A small spur gearbox, used four times in a floor robot, needs the compound gear between its second shaft and its output. 240,000 are needed a year.

- It turns freely on a fixed steel pin, 2 mm across, between faces 2.0 and 13.3 mm above the case's floor.
- Driven by an acetal pinion: 14 teeth, module 0.6, profile shift +0.25, 16.8 mm away, with teeth from 2.2 to 7 mm.
- Drives an acetal wheel: 41 teeth, module 0.7, profile shift -0.25, 18.9 mm away, with teeth from 7 to 13 mm. Below 7 mm, that wheel's hub has a radius of 4.9 mm.
- All teeth have a 20 degree pressure angle.
- Peak torque on this gear is 0.16 N m, at up to about 480 rpm.
- It runs with one greasing for life, and must be quiet.

The centre distances fix the teeth: 2 x 16.8 / 0.6 - 14 = 42 for the wheel, and 2 x 18.9 / 0.7 - 41 = 13 for the pinion. Shifts are the opposite of the neighbours', which keeps the centres standard and thickens the small pinion's roots.

Both neighbours are acetal, so this gear is moulded in PA6; unlike plastics wear less on each other.

The wheel is 4 mm wide and the pinion runs the full 6 mm of its mate. There 0.16 N m makes 35 N, or about 28 MPa at the tooth root with a form factor of 0.3: fine for a peak. The wheel's tips pass the next hub with 1 mm to spare.

A ring 2.2 mm deep is cored out of the wheel's underside, so the plastic shrinks evenly. The bore is 2.1 mm at its middle and opens toward both ends, since a core pin from each mould half forms it. The gear is 10.8 mm long, with 0.5 mm of end play.

The model, in FreeCAD:

```python
"""Third gear."""

import math
import FreeCAD as App
import Part
from FreeCAD import Vector

DRAFT = 0.6
MESHES = [(0.5, 13, 29), (0.5, 16, 40), (0.6, 14, 42), (0.7, 13, 41)]
SHIFT, BACKLASH = 0.25, 0.08
LOW, HIGH = (2.2, 6.2), (7, 13)  # the two gear levels, above the case's floor
PIN_D = 2


def tan(angle):
    return math.tan(math.radians(angle))


def polar(r, angle):
    return Vector(r * math.cos(math.radians(angle)), r * math.sin(math.radians(angle)), 0)


def peg(x, y, d, z0, z1, draft=DRAFT):
    """A drafted boss or core pin that starts on z0 and is d across at z1."""
    height = abs(z1 - z0)
    return Part.makeCone(d / 2 + height * tan(draft), d / 2, height, Vector(x, y, z0), Vector(0, 0, z1 - z0))


def waisted(d, half):
    """A bore that both mould halves form, d across where they meet."""
    return peg(0, 0, d, half, 0).fuse(peg(0, 0, d, -half, 0))


def gear_outline(module, teeth, shift, phase):
    """Involute teeth of 20 degrees; one of them points along phase."""
    pressure, pitch = math.radians(20), module * teeth / 2
    base, tip, root = pitch * math.cos(pressure), pitch + module * (1 + shift), pitch - module * (1.25 - shift)
    involute = lambda a: math.tan(a) - a
    thickness = module * (math.pi / 2 + 2 * shift * math.tan(pressure)) - BACKLASH
    half = lambda r: math.degrees(thickness / (2 * pitch) + involute(pressure) - involute(math.acos(min(base / r, 1))))
    start = base if base > root + 0.1 else root
    edges = []
    for k in range(teeth):
        middle = phase + 360 * k / teeth
        up, down = [[polar(r, middle + s * half(r)) for r in (root, start, (start + tip) / 2, tip)] for s in (-1, 1)]
        if start > root:
            edges.append(Part.LineSegment(up[0], up[1]).toShape())
        edges.append(Part.Arc(up[1], up[2], up[3]).toShape())
        edges.append(Part.LineSegment(up[3], down[3]).toShape())
        edges.append(Part.Arc(down[3], down[2], down[1]).toShape())
        if start > root:
            edges.append(Part.LineSegment(down[1], down[0]).toShape())
        edges.append(Part.LineSegment(down[0], polar(root, middle + 360 / teeth - half(root))).toShape())
    return Part.Face(Part.Wire(edges))


def pinion_teeth(mesh, z0, z1):
    module, teeth, _ = MESHES[mesh]
    return gear_outline(module, teeth, SHIFT, 0).translated(Vector(0, 0, z0)).extrude(Vector(0, 0, z1 - z0))


def wheel_teeth(mesh, z0, z1):
    module, _, teeth = MESHES[mesh]
    outline = gear_outline(module, teeth, -SHIFT, 180 + 180 / teeth)
    return outline.translated(Vector(0, 0, z0)).extrude(Vector(0, 0, z1 - z0))


def web_recess(mesh, hub_r, z0, z1):
    """The ring that is cored out between a gear's hub and rim."""
    module, _, teeth = MESHES[mesh]
    depth = z1 - z0
    rim, taper = module * (teeth / 2 - 1.5) - 1.4, depth * tan(2)
    outer = Part.makeCone(rim, rim - taper, depth, Vector(0, 0, z0))
    hub = Part.makeCone(hub_r, hub_r + taper, depth, Vector(0, 0, z0))
    return outer.cut(hub)


mesh = 2

gear = wheel_teeth(mesh, *LOW).fuse(pinion_teeth(mesh + 1, LOW[1], HIGH[1])).removeSplitter()
gear = gear.cut(web_recess(mesh, 2.8, LOW[0] - 0.01, LOW[0] + 2.2))
gear = gear.cut(waisted(PIN_D + 0.1, 6).translated(Vector(0, 0, (LOW[0] + HIGH[1]) / 2)))

result = gear
Part.show(result)
```
